The ring finger of a prosthetic hand follows the others through a spring. This part is its hard inside, from knuckle to tip. Datum: knuckle axis, X along the finger, Z to the back.
- Straddles a fixed tongue 5 mm wide, on a 4 mm pin. Bent back, it stops on the tongue's nose, 5.5 mm ahead of the axis.
- A 2 mm pin at X 8.9, Z -6.5 holds a ball eye, 6.2 mm across. From it, half closed, a 6.4 mm spring runs 14 mm back, 20 down and 3.7 toward the little finger.
- A silicone cover's sleeve, 1 mm thick with a 0.8 mm inner bead, ends at X 43, flush with a section 18 mm across.
- From there a silicone tip is moulded on, which curves toward the palm.
- The finger's body is tilted 4° against the knuckle axis: 3.3° in roll and 2.3° sideways.
- Side push of 20 N at X 75.
- 300 a year.

Loads are small and the shape is awkward: a rolled body, a forked root, a slanting pocket and a curved end. At 300 a year that suits sintered PA12, which needs no tool. Only the two pin holes are reamed.

The root is 12.4 mm wide with a 5.4 mm slot, so two cheeks of 3.5 mm straddle the tongue and share the side push. The slot's front wall, 5.5 mm from the axis, is the back stop. Below, a pocket flares to both sides because the spring is wider than the slot, and further toward the little finger because it leaves at a slant.

Ahead of the root the body fills out to a 16.2 mm collar, which the sleeve covers. The last 4.5 mm before the seam are 1.6 mm smaller across and take the sleeve's bead. Beyond the seam a curved tongue carries the soft tip, and a 3 mm cross hole keys it.

The inside is hollow to save mass. A 7 mm bore and a 4 mm hole lead from the cavity to the slot, so the loose powder can run out.

CAD program (CadQuery, mm):

```python
"""Ring finger core. A ring or little finger, whose forked root straddles a tongue of the bracket."""

import math
import cadquery as cq

PLAY = 0.05
PIN = 4
BALL_PIN = 2


def polar(r, angle):
    return r * math.cos(math.radians(angle)), r * math.sin(math.radians(angle))


ROLL, FLEXION, LENGTH = 4, 35, 43
SEAM = (18, 18)  # width, thickness
LEVER = polar(11, 36)
ROOT_R = 6.5
OUTER_ROOT_W = 12.4
LINK_SLOT = 5.4
STOP_FACE = 5.5
SHANK_BORE = 7
TIP = [
    (5, -2.3, 19, 18.5, 17.5), (12, -10, 36, 19, 17), (25, -16, 40, 17.5, 15), (32, -25.5, 47, 16.5, 15), (38, -32, 47, 15.5, 13.5),
    (41, -34, 47, 13, 10)
]
KEY_HOLE = TIP[3][:2]
TIP_WALL = 2.5
CORE_WALL = 1.7
SKIN = 1
BEAD = 0.8
SLEEVE_GROOVE = 4.5


def turn(axis, angle):
    return cq.Location((0, 0, 0), axis, angle)


def point(place, *xyz):
    return cq.Vector(*(place * cq.Location(xyz)).toTuple()[0])


def outline(plane, corners):
    """A polygon; a corner's third number is its radius."""
    sketch = cq.Workplane(plane)
    for k, corner in enumerate(corners):
        before, after = corners[k - 1], corners[(k + 1) % len(corners)]
        at, r = cq.Vector(*corner[:2]), corner[2] if len(corner) > 2 else 0
        back, on = (cq.Vector(*before[:2]) - at).normalized(), (cq.Vector(*after[:2]) - at).normalized()
        half = back.getAngle(on) / 2
        start, end = at + back * (r / math.tan(half)), at + on * (r / math.tan(half))
        sketch = sketch.lineTo(start.x, start.y) if k else sketch.moveTo(start.x, start.y)
        if r:
            middle = at + (back + on).normalized() * (r / math.sin(half) - r)
            sketch = sketch.threePointArc((middle.x, middle.y), (end.x, end.y))
    return sketch.close()


def ellipse(width, thickness, along, up=0.0):
    """A section across a finger."""
    return cq.Wire.makeEllipse(width / 2, thickness / 2, cq.Vector(along, 0, up), cq.Vector(1, 0, 0), cq.Vector(0, 1, 0))


def between(ring, following):
    return [(ring[k - 1], ring[k], following[k], following[k - 1]) for k in range(len(ring))]


def round_ring(place, width, thickness, count=8):
    """Cage points whose smoothed curve is an ellipse across X; they run from -Y over the top."""
    grow = 3 / (2 + math.cos(2 * math.pi / count))
    return [point(place, 0, -polar(grow * width / 2, 360 * k / count)[0], polar(grow * thickness / 2, 360 * k / count)[1]) for k in range(count)]


def patches(points, fields):
    """The 4 x 4 control points of each field."""
    around, inner = {}, {}
    for field in fields:
        for corner in field:
            around.setdefault(corner, []).append(field)
    for field in fields:
        for k, corner in enumerate(field):
            n = len(around[corner])
            a, b, c, d = (points[field[k - j]] for j in range(4))
            inner[field, corner] = (a * n + b * 2 + c + d * 2) * (1 / (n + 5))

    def mean(corner, other):
        near = [inner[f, corner] for f in around[corner] if other in f]
        return sum(near, cq.Vector(0, 0, 0)) * (1 / len(near))

    return [[[mean(a, a), mean(a, b), mean(b, a), mean(b, b)],
             [mean(a, d), inner[(a, b, c, d), a], inner[(a, b, c, d), b], mean(b, c)],
             [mean(d, a), inner[(a, b, c, d), d], inner[(a, b, c, d), c], mean(c, b)],
             [mean(d, d), mean(d, c), mean(c, d), mean(c, c)]] for a, b, c, d in fields]


def patch_face(net, steps=5):
    """A face between the four border curves of a patch, through a grid of points on it."""
    borders = (net[0], [row[3] for row in net], net[3][::-1], [row[0] for row in net[::-1]])
    weights = [((1 - t) ** 3, 3 * t * (1 - t) ** 2, 3 * t ** 2 * (1 - t), t ** 3) for t in (k / steps for k in range(1, steps))]
    inside = [
        sum((net[i][j] * (u[i] * v[j]) for i in range(4) for j in range(4)), cq.Vector(0, 0, 0))
        for u in weights for v in weights
    ]
    return cq.Face.makeNSidedSurface([cq.Edge.makeBezier(border) for border in borders], inside)


def tip_cage(wall, last):
    """The cage of the core inside a tip, from its seam at the origin."""
    rows = [(-1, 0, 0, *SEAM), (0, 0, 0, *SEAM), (1, 0, 0, *SEAM), *TIP[:last]]
    places = [cq.Location((along, 0, up)) * turn((0, 1, 0), bend) for along, up, bend, _, _ in rows]
    points = {
        (n, k): at for n, (place, row) in enumerate(zip(places, rows)) for k, at in enumerate(round_ring(place, row[3] - 2 * wall, row[4] - 2 * wall))
    }
    points["end"] = point(places[-1], 0.5, 0, 0)
    rings = [[(n, k) for k in range(8)] for n in range(len(rows))]
    return points, [field for a, b in zip(rings, rings[1:]) for field in between(a, b)] + [
        (rings[-1][k - 2], rings[-1][k - 1], rings[-1][k], "end") for k in range(0, 8, 2)
    ]


def tip_solid(points, fields):
    nets = patches(points, fields)[8:]
    seam = cq.Wire.assembleEdges([cq.Edge.makeBezier(net[0]) for net in nets[:8]])
    faces = [patch_face(net) for net in nets] + [cq.Face.makeFromWires(seam)]
    return cq.Workplane(obj=cq.Solid.makeSolid(cq.Shell.makeShell(faces)))


def tongue():
    """The end of the hard core, which the soft tip is moulded over."""
    key = cq.Workplane("XZ").pushPoints([KEY_HOLE]).circle(3 / 2).extrude(15, both=True)  # keys the tip on
    return tip_solid(*tip_cage(TIP_WALL, -1)).cut(key)


def tongue_hollow():
    """Open toward the root, where the powder runs out."""
    return tip_solid(*tip_cage(TIP_WALL + CORE_WALL, 3))


def sleeve_seat(core, size, start):
    """A finger's collar; the sleeve's bead lies in its groove, against the soft tip."""
    collar = cq.Solid.makeLoft([ellipse(size[0] - 0.6, size[1] - 1, start, 0.2), ellipse(*size, LENGTH - SLEEVE_GROOVE)])
    groove = (
        cq.Workplane("YZ", origin=(start, 0, 0))
        .ellipse(size[0] / 2 - BEAD, size[1] / 2 - BEAD)
        .extrude(LENGTH - start)
    )
    return core.union(cq.Workplane(obj=collar)).union(groove)


length, (x, z), half = LENGTH, LEVER, OUTER_ROOT_W / 2
width, thickness = (size - 2 * SKIN + 0.2 for size in SEAM)
knuckle = turn((0, 1, 0), -FLEXION) * turn((1, 0, 0), -ROLL) * turn((0, 1, 0), FLEXION)
side = cq.Plane(knuckle * cq.Location(cq.Plane((0, 0, 0), (1, 0, 0), (0, -1, 0))))  # its normal is near -Y

core = outline(
    side,
    [
        (-ROOT_R, ROOT_R, ROOT_R), (-ROOT_R, -4, 5), (x - 2.5, -z - 3, 4), (x + 5, -z - 3, 6), (max(length - 20, x + 12), -4.8, 4),
        (length - 6, -4.8), (length - 6, ROOT_R - 0.5)
    ]
).extrude(half, both=True)
envelope = cq.Solid.makeLoft(
    [
        ellipse(30, 34, -10, -2),
        ellipse(width + 5, thickness + 8, max(length - 29, 10), -3),
        ellipse(width - 1, thickness - 1, length - 15),
        ellipse(width - 0.6, thickness - 0.6, length - 5)
    ],
    True
)
core = core.intersect(cq.Workplane(obj=envelope))
core = sleeve_seat(core, (width, thickness), length - 7)
core = core.union(tongue().translate((length, 0, 0)))
core = core.cut(tongue_hollow().translate((length, 0, 0)))

core = core.cut(cq.Workplane("YZ", origin=(x + 8, 0, 0)).circle(SHANK_BORE / 2).extrude(length - x - 8))
core = core.cut(cq.Workplane("YZ", origin=(x, 0, -1.2)).circle(4 / 2).extrude(8))

gap = [(-10, 10), (-10, -20), (x + 14, -20), (x + 4.5, -z), (x + 4.5, -3), (STOP_FACE, 3), (STOP_FACE, 10)]
core = core.cut(cq.Workplane(side).polyline(gap).close().extrude(LINK_SLOT / 2, both=True))

inward = (2.6, 4.8)  # room for the slanting spring
lever = cq.Plane(knuckle * cq.Location(cq.Plane((x, 0, -z), (z, 0, x), (-x, 0, z))))
core = core.cut(
    cq.Workplane(lever)
    .workplane(offset=-8)
    .polyline([(-1.3, inward[0]), (-9.5, inward[1]), (-9.5, -6.4), (-1.3, -2.6)])
    .close()
    .extrude(8 + 7.1)
)

core = core.cut(cq.Workplane(side).circle((PIN + PLAY) / 2).extrude(half, both=True))
core = core.cut(cq.Workplane(side).pushPoints([(x, -z)]).circle((BALL_PIN + PLAY) / 2).extrude(half, both=True))

result = core
```
